Four of these hold a 41 kg drone above its skids, leaning inward by 22°; that makes 480 a year. Each stands between two sockets of 30.3 mm bore whose floors are 503.9 mm apart, the lower one 38 mm deep and the upper one 40 mm. Measured from the lower floor, M4 bolts cross the sockets at 18 and 483.9 mm, parallel to the skid. Brace clamps sit at 237.6, 399.4 and 448.8 mm, each located by a 3.2 mm rivet: the first two parallel to the skid, the third at right angles to it. A landing at 1 m/s pushes up with 1.1 kN at the skid's axis, 16 mm below the lower floor. Mass matters, and the legs stand in dust and wet.

Because it leans, the leg is bent as well as pressed. Across its axis the landing load is 1,100 x sin 22° = 412 N, with 480 mm of lever up to the upper socket's mouth. That is 198 N m if the braces give no help.

A 30 x 1 mm tube has a section modulus of 639 mm³, so it sees 310 MPa in bending and 11 MPa in compression. The rivet hole at 448.8 mm cuts the most bent sides and leaves 547 mm³, so 412 N at 465 mm gives 350 MPa there. 6061-T6 yields at about 275 MPa; 7075-T6, at about 500, holds with margin. This keeps the wall at 1 mm.

The outside leaves a 0.15 mm bond line a side in the sockets. Bolt holes are 4.5 mm and rivet holes 3.3 mm. The bolts and the two lower rivets run parallel to the skid, so their holes lie where this bending is least.

The tube is sawn to 503.9 mm, drilled in a jig and anodised.

CAD program (CadQuery, mm):

```python
"""Leg."""

import math
import cadquery as cq

ARM_Z = 550  # the arms' axes above the floor
CLEAR = {3: 3.4, 4: 4.5, 5: 5.5}  # clearance holes
RIVET_HOLE = 3.3
PLATE_T, PLATE_GAP = 2, 46
BELLY_Z = ARM_Z - PLATE_GAP / 2 - PLATE_T  # underside of the bottom plate
LEG_LEAN = 22
LEG_D = 30
LEG_WALL = 1
SKID_SLEEVE_D = 34
SKID_Z = SKID_SLEEVE_D / 2
LEG_SPAN = (BELLY_Z - SKID_Z) / math.cos(math.radians(LEG_LEAN))  # from the skid's axis to the bottom plate
BOSS_BOLT = 20
TEE_SEAT = 16
TEE_H = 54
SOCKET_SEAT = 28
SOCKET_L = 68
LEG_L = LEG_SPAN - SOCKET_SEAT - TEE_SEAT
EAR_AT = 27
BRACE_Z, RAIL_Z, SIDE_BRACE_Z = 242, 392, 448
SIN_LEAN, COS_LEAN = math.sin(math.radians(LEG_LEAN)), math.cos(math.radians(LEG_LEAN))


def up_leg(z):
    """How far up the leg the clamp sits whose bolt is at the height z."""
    return (z - SKID_Z + EAR_AT * SIN_LEAN) / COS_LEAN


SIDE_BRACE_UP = (SIDE_BRACE_Z - SKID_Z) / COS_LEAN
LEG_HOLES = [(z, CLEAR[4], "XZ") for z in (TEE_H - BOSS_BOLT - TEE_SEAT, LEG_L + SOCKET_SEAT - SOCKET_L + BOSS_BOLT)]
LEG_HOLES += [(up_leg(z) - TEE_SEAT, RIVET_HOLE, "XZ") for z in (BRACE_Z, RAIL_Z)] + [(SIDE_BRACE_UP - TEE_SEAT, RIVET_HOLE, "YZ")]  # for the clamps, each on the neutral axis of its brace's load
d = LEG_D
wall = LEG_WALL
length = LEG_L
holes = LEG_HOLES

part = cq.Workplane("XY").circle(d / 2).circle(d / 2 - wall).extrude(length)
for z, hole, plane in holes:
    part = part.cut(cq.Workplane(plane, origin=(0, 0, z)).circle(hole / 2).extrude(d, both=True))

result = part
```
